Inside a small robot's aluminium tub (5052, 3 mm), one part on the left carries a drive motor, two battery straps and an equipment deck. Heights are from the tub floor, lengths from the middle of the wheelbase, and widths from the centreline.

- Motor: axis 32 mm high, 178.25 mm forward. Its mounting plate's outer face is at 83 mm, with two M6 screws 50 mm apart, 64 mm high. The 12 mm shaft passes outward. Four screw heads project 2.8 mm from the plate, within 41 mm square. The motor must lift out upward with its plate.
- Motor torque: 16 N m peak.
- Strap screws, M4: 127 mm high, 102 mm out, 11 and 95 mm rearward.
- Deck posts, M4: 70 mm high, 102 mm out, 55 and 125 mm forward.
- The battery reaches 80 mm out.
- Another motor's tail, 46 mm across, crosses this line 178.25 mm rearward.
- A socket for the M6 hexagon screw of a chain idler must pass at mid-wheelbase, 47.5 mm high with a new chain. As the chain wears, the idler is reset and its screw climbs, to 98 mm at most.
- Ten a year.

All the supports lie close to one upright plane, so one folded sheet can carry them. I use 3 mm 5052, laser cut and folded, which welds to the floor. Its inner face is at 83 mm, against the motor plate and 3 mm clear of the battery.

Two tabs fold outward to 111 mm, one at each screw height, with holes for pressed-in M4 nuts.

At the front the sheet forms a fork. A 44 mm square window clears the plate's screw heads, and a 24 mm gate above it passes the 12 mm shaft. The motor moves inward until its heads are free, then lifts out. Peak torque puts 16 / 0.05 = 320 N on each M6 screw, which the fork carries at under 20 MPa.

The rear end stops at 149 mm, ahead of the other motor's tail, which starts at 155 mm. A 26 mm hole admits the socket while the chain is new. Two larger holes save weight.

The 26 mm hole ends 60.5 mm high, so alone it would bar the socket from a worn chain's idler, whose screw climbs to 98 mm, 37.5 mm above the hole's top. A slot 20 mm wide therefore runs from this hole straight up to 108 mm. It leaves 7 mm of sheet to the sloping edge between the tabs. The socket comes from the battery's side, so the battery is lifted out before the idler is reset.

The model, in build123d:

```python
"""Left rail. The origin lies on the ground amid the wheels, 58 below the tub floor's upper face; the front is -y, left is -x."""

import math
from build123d import *

CLINCH = {3: (4.2, 6.3, 1.5), 4: (5.4, 7.9, 2), 6: (8.7, 11, 4)}  # self-clinching nuts: hole, body, height
TUB_T = 3
TUB_BEND = 4
FLOOR = 55
FLOOR_IN = FLOOR + TUB_T
TYRE_D = 180
WHEELBASE = 356.5
AXLE_Y, AXLE_Z = WHEELBASE / 2, TYRE_D / 2
AXLE_X = 121
MOTOR_OUT = 32
COUPLING_L = 40
COUPLING_HUB = 15
MOTOR_PLATE_T = 4
MOTOR_PLATE_W = 68
PLATE_SCREWS, PLATE_SCREW_RISE, MOTOR_WINDOW, MOTOR_GATE = 50, 32, 44, 24  # the gate lets the motor lift out
COUPLING_X = AXLE_X + COUPLING_HUB - COUPLING_L
MOTOR_X = COUPLING_X + COUPLING_HUB - MOTOR_OUT
RAIL_X = MOTOR_X + MOTOR_PLATE_T
PITCH = 9.525
TEETH = 15
LINKS = 90
TOOTH_STEP = 360 / TEETH
PITCH_R = PITCH / 2 / math.sin(math.pi / TEETH)
CHAIN_SPARE = (LINKS - TEETH) * PITCH - 2 * WHEELBASE  # the idler takes it up
IDLER_LIFT = math.sqrt(CHAIN_SPARE * WHEELBASE / 2)
IDLER_Z = AXLE_Z + PITCH_R * math.cos(math.radians(TOOTH_STEP / 4)) + IDLER_LIFT - PITCH_R
BATTERY_Y = 53
BATTERY_H = 120
PAD_GAP = 3.5
STRAP_SPAN = 84
BATTERY_Z = FLOOR_IN + PAD_GAP
STRAP_Y = [BATTERY_Y + k * STRAP_SPAN / 2 for k in (-1, 1)]
RAIL_TOP = BATTERY_Z + BATTERY_H + PAD_GAP  # its tab for the straps
RAIL_STEP, RAIL_FORK, RAIL_DRIVEN, RAIL_TRAILING = 128, 134, 220, 149  # heights of its tab for the deck and of its motor fork; its two ends
TAB_OUT, TAB_PAST, POST_X = 111, 10, 102
RAIL_HOLES = ((0, IDLER_Z, 26), (BATTERY_Y, 118, 56), (-90, 90, 36))  # for the idler screw's driver, and lightening: y, z, diameter
IDLER_HIGH, DRIVER_SLOT = 156, 20  # the idler screw's height with a worn chain, and the width of its driver's slot
DECK_Y = -90
POST_SPAN = 70
POST_Y = [DECK_Y + k * POST_SPAN / 2 for k in (-1, 1)]


def fold_corners(line, t, r, inside=True):
    """Each corner of a folded sheet's two faces with its radius; the metal lies to the left of the line."""
    points = [Vector(p) for p in line]
    ways = [(b - a).normalized() for a, b in zip(points, points[1:])]
    near, far = [], []
    for k, p in enumerate(points):
        a, b = ways[max(k - 1, 0)], ways[min(k, len(ways) - 1)]
        turn = a.cross(b).Z
        radii = (0, 0) if abs(turn) < 1e-9 else (r + t, r) if turn > 0 else (r, r + t)
        near.append((p, radii[0]))
        far.append((p + Vector(-a.Y - b.Y, a.X + b.X) * (t / (1 + a.dot(b))), radii[1]))
    return near + far[::-1] if inside else near


def rounded(corners):
    """A polygon from (point, radius) pairs."""
    with BuildSketch(mode=Mode.PRIVATE) as sketch:
        with BuildLine():
            Polyline(*[p for p, _ in corners], close=True)
        make_face()
        for p, radius in corners:
            if radius:
                fillet(sketch.vertices().sort_by_distance(Vector(p))[0], radius)
    return sketch.sketch


def folded(line, t, r):
    """The section of a sheet folded along a line."""
    return rounded(fold_corners(line, t, r))


PLATE_HOLES = [(k * PLATE_SCREWS / 2, PLATE_SCREW_RISE) for k in (-1, 1)]


def inner_rail(way):
    """A rail on the right, with its motor fork toward the rear (way 1) or the front (way -1)."""
    fold, fork = TUB_T + TUB_BEND, AXLE_Y - MOTOR_PLATE_W / 2 - 3
    tabs = [(RAIL_TOP, STRAP_Y), (RAIL_STEP, POST_Y)]
    high, low = RAIL_TOP - fold, RAIL_STEP - fold
    top = [((STRAP_Y[1] + 2 * TAB_PAST, high), 0), ((STRAP_Y[0] - 2 * TAB_PAST, high), 0), ((POST_Y[1] + 2 * TAB_PAST, low), 4)]
    if way > 0:
        rear, front = [((RAIL_DRIVEN, RAIL_FORK), 6), ((fork, RAIL_FORK), 10)], [((-RAIL_TRAILING, low), 10)]
    else:
        rear, front = [((RAIL_TRAILING, low), 10)], [((-fork, low), 2), ((-fork, RAIL_FORK), 3), ((-RAIL_DRIVEN, RAIL_FORK), 6)]
    foot = [((end[0][0], FLOOR_IN), 0) for end in (front[-1], rear[0])]
    with BuildPart(mode=Mode.PRIVATE) as rail:
        with BuildSketch(Plane.YZ.offset(RAIL_X)):
            add(rounded(foot + rear + top + front))
            with Locations((way * AXLE_Y, AXLE_Z)):
                RectangleRounded(MOTOR_WINDOW, MOTOR_WINDOW, 5, mode=Mode.SUBTRACT)
                Rectangle(MOTOR_GATE, RAIL_FORK, align=(Align.CENTER, Align.MIN), mode=Mode.SUBTRACT)
                with Locations(*PLATE_HOLES):
                    Circle(CLINCH[6][0] / 2, mode=Mode.SUBTRACT)
            for y, z, d in RAIL_HOLES:
                with Locations((y, z)):
                    Circle(d / 2, mode=Mode.SUBTRACT)
            with Locations((0, (IDLER_Z + IDLER_HIGH) / 2)):  # the driver follows the idler's screw up as the chain wears
                SlotCenterToCenter(IDLER_HIGH - IDLER_Z, DRIVER_SLOT, rotation=90, mode=Mode.SUBTRACT)
        extrude(amount=TUB_T)
        for z, (first, last) in tabs:
            tab = folded([(TAB_OUT, z), (RAIL_X, z), (RAIL_X, z - fold - 1)], TUB_T, TUB_BEND)
            extrude(Pos(0, first - TAB_PAST) * (Plane.XZ * tab), last - first + 2 * TAB_PAST, dir=(0, 1, 0))
            with Locations((POST_X, first, z), (POST_X, last, z)):
                Hole(CLINCH[4][0] / 2, TUB_T)
    return rail.part


with BuildPart() as rail:
    add(mirror(inner_rail(-1), Plane.YZ, mode=Mode.PRIVATE))

result = rail.part
```
